A small pan-tilt camera head turns on a servo whose shaft points down. This part holds that servo's horn still and joins it to four feet. Positions are in mm from a datum midway between front and rear feet, x forwards.

- Feet, 4.8 across and tapped M2, at (-25.4, -24.13), (-26.67, 24.13), (25.4, 19.05) and (25.4, -19.05). The last must also be able to move to (25.4, -8.89).
- The horn lies flat on top, centred on (7, 0), its arms along y. Each arm has 1.05 holes at radius 5, 7 and 9.
- The horn's centre screw goes in from below, last of all. Its head is 3.2 across and stands 0.9 below the horn's face; it must not hang below this part.
- Torque on the horn: 0.15 N·m, either way.
- Outline within 65 × 65.
- Indoors; 5,000 a year.

Everything here is a hole in a flat piece, so I laser-cut it from acetal sheet. That needs no tool at 5,000 a year, and acetal is tough enough for screws close to an edge.

The thickness is 1.6 mm, so the centre screw's head, 0.9 mm below the horn, stays inside the plate. A 4.5 mm hole lets that head and a screwdriver through.

Two holes at radius 7 take 1.6 mm tapping screws into the horn. The torque gives 0.15 / 0.014 = 10.7 N on each. They are only 1.7 mm wide, because these two screws also locate the horn.

Five 2.4 mm holes clear the M2 foot screws; the fifth is the alternative place for one front foot. The outline, 57.2 × 53.3 mm, leaves at least 1.3 mm of material outside the foot holes.

The part in CadQuery (millimetres):

```python
"""Base plate."""

import cadquery as cq

M2_CLEAR = 2.4
BASE_L, BASE_W, BASE_T, BASE_X = 57.2, 53.3, 1.6, -0.6
UNO_HOLES = [(-25.4, -24.13), (-26.67, 24.13), (25.4, 19.05), (25.4, -8.89)]  # Arduino Uno mounting pattern
FEET = [*UNO_HOLES[:3], (UNO_HOLES[2][0], -UNO_HOLES[2][1])]
PAN_X = 7
BASE_ACCESS_D, PAN_SCREW_CLEAR = 4.5, 1.7  # for the pan horn's centre screw, and a close fit on the two screws that locate it
CRANK = 7

result = (
    cq.Workplane("XY")
    .center(BASE_X, 0)
    .rect(BASE_L, BASE_W)
    .center(-BASE_X, 0)
    .pushPoints([*FEET, UNO_HOLES[3]])
    .circle(M2_CLEAR / 2)
    .pushPoints([(PAN_X, 0)])
    .circle(BASE_ACCESS_D / 2)
    .pushPoints([(PAN_X, -CRANK), (PAN_X, CRANK)])  # pan horn screws
    .circle(PAN_SCREW_CLEAR / 2)
    .extrude(BASE_T)
)
```
